The pump of our pool cleaner needs its rotor. It lifts at least 300 L/min of filtered water straight up against 5 kPa.

Datum: the end of the motor shaft, z up.
- Motor: 3,000 rpm, clockwise from above, 0.2 N m, 0.35 N m at peak.
- Shaft: 8 mm, two flats 6 apart over the last 18.3 mm, tapped M4 in its end; the screw's head is 8 mm.
- Duct round the rotor: radius 36.1 at z −11, 35.9 at z 3, and 35.7 at its narrowest, higher up. The rotor must lift out that way for clearing hair.
- The motor housing ends at z −25.5.
- Depth may shift the duct sideways by a few tenths of a millimetre.

Chlorinated water with some hair and fine sand. 20,000 a year.

Lifting 5 L/s against 5 kPa takes 25 W, and the shaft gives 0.2 N m × 314 rad/s = 63 W. A plain axial propeller is efficient enough.

Its radius is 35 mm, about 1 mm short of the duct, which leaves room for the duct's shift and still passes the narrowest place. With a 43 mm pitch at 50 rev/s the water would move at 2.15 m/s; between hub and tips that is 470 L/min, so a third may be lost to slip.

Each of the three blades spans 92°. They don't overlap, so a mould without slides can form them. Measured square to their faces, they are 2.3 mm thick at the hub and 2.5 at a radius of 13 mm, and thin from there to 1.8 at the tip. Glass-filled polypropylene keeps them stiff and takes up hardly any water.

The bore fits the flats closely over 6 mm, then opens with 1° of draft. At peak torque the flats press it with about 12 MPa. The screw's head sits in a 9 mm well.

The part in build123d (millimetres):

```python
"""Impeller. Three right-hand blades, which lift the water when it turns clockwise from above. The hub sits on the shaft's flats; z = 0 is the end of the shaft."""

import math
from build123d import *

DRAFT = 1.0  # degrees, on the bore below its close fit and on the screw's well
FINE = 0.6  # degrees, on the hub's outside
SHAFT_D = 8
SHAFT_FLATS = 6
SEAT_LAND = 6
IMPELLER_R, BLADES, BLADE_PITCH, BLADE_SPAN, BLADE_T = 35, 3, 43, 92, 2.6  # about 350 L/min against 5 kPa, at 3000 rpm and 0.2 N m


def tan(degrees):
    return math.tan(math.radians(degrees))


def polar(r, degrees):
    return r * math.cos(math.radians(degrees)), r * math.sin(math.radians(degrees))


def oblong(u0, u1, v0, v1, r=0.0):
    return [(u0, v0, r), (u1, v0, r), (u1, v1, r), (u0, v1, r)]


def outline(corners, inset=0.0):
    """A closed wire through corners (u, v) or (u, v, radius), moved inward by inset."""
    if sum(a[0] * b[1] - a[1] * b[0] for a, b in zip(corners, [*corners[1:], corners[0]])) < 0:
        corners = corners[::-1]
    arcs = []
    for a, p, b in zip([corners[-1], *corners], corners, [*corners[1:], corners[0]]):
        u, v = Vector(p[0] - a[0], p[1] - a[1]).normalized(), Vector(b[0] - p[0], b[1] - p[1]).normalized()
        turn = math.atan2(u.cross(v).Z, u.dot(v))
        inward = Vector(-(u + v).Y, (u + v).X).normalized() / math.cos(turn / 2)
        corner = Vector(p[0], p[1]) + inward * inset
        r = max(p[2] - math.copysign(1, turn) * inset, 0.3) if len(p) > 2 and p[2] else 0
        reach = r * abs(math.tan(turn / 2))
        arcs.append((corner - u * reach, corner + inward * math.copysign(r, turn) * (1 - math.cos(turn / 2)), corner + v * reach))
    edges = []
    for arc, following in zip(arcs, [*arcs[1:], arcs[0]]):
        if (arc[0] - arc[2]).length > 1e-6:
            edges.append(Edge.make_three_point_arc(*arc))
        edges.append(Edge.make_line(arc[2], following[0]))
    return Wire(edges)


def prism(corners, start, end, draft=0.0, inset=0.0, on=Plane.XY):
    """The outline drawn from height start to end above a plane, narrowing on its way by the draft."""
    first = Pos(0, 0, start) * outline(corners, inset)
    if not draft:
        return on * Solid.extrude(Face(first), (0, 0, end - start))
    return on * Solid.make_loft([first, Pos(0, 0, end) * outline(corners, inset + abs(end - start) * tan(draft))], ruled=True)


def peg(d, start, end, at=(0, 0), draft=FINE, on=Plane.XY):
    """A boss or core pin of diameter d at height start, narrowing towards end by the draft."""
    base, length = Plane((*at, start), x_dir=(1, 0, 0), z_dir=(0, 0, end - start)), abs(end - start)
    return on * (Solid.make_cone(d / 2, d / 2 - length * tan(draft), length, base) if draft else Solid.make_cylinder(d / 2, length, base))


def flatted(start, end, grow=0.05, draft=0.0):
    """A motor's shaft with its two flats across x, grown all round."""
    flats = oblong(-SHAFT_FLATS / 2, SHAFT_FLATS / 2, -9, 9)
    return peg(SHAFT_D + 2 * grow, start, end, draft=draft).intersect(prism(flats, start, end, draft, -grow)).solid()


def within(body, shapes):
    """What lies of the shapes inside a body."""
    return Compound(shapes).intersect(body).solids()


BLADE_Z = -11  # of a blade's lower edge, from the end of the shaft


def blade(k, under=0.0):
    """One helical blade; with under, the room beneath its middle."""
    sections = []
    for step in range(7):
        angle = BLADE_SPAN * step / 6 if not under else (BLADE_SPAN + 2) * step / 6 - 1
        z = BLADE_Z + BLADE_PITCH * angle / 360
        corners = [(5, z - under), (IMPELLER_R + 4, z - under), (IMPELLER_R + 4, z + BLADE_T / 2), (5, z + BLADE_T / 2)] if under else [(6, z - 0.3), (IMPELLER_R, z + 0.4), (IMPELLER_R, z + BLADE_T - 0.4), (6, z + BLADE_T + 0.3)]
        sections.append(Wire.make_polygon([(*polar(r, angle + 360 * k / BLADES), h) for r, h in corners]))
    return Solid.make_loft(sections)


with BuildPart() as impeller:
    add(peg(15.4, -15, 7))
    add([blade(k) for k in range(BLADES)])
    add(within(peg(15.5, -15, 7, draft=-FINE), [blade(k, 30) for k in range(BLADES)]))  # under a blade the hub's draft runs the other way
    add([flatted(0, -SEAT_LAND), flatted(-SEAT_LAND, -15, draft=-DRAFT), peg(4.4, 0, 3, draft=0), peg(9, 3, 7, draft=-DRAFT)], mode=Mode.SUBTRACT)

result = impeller.part
```
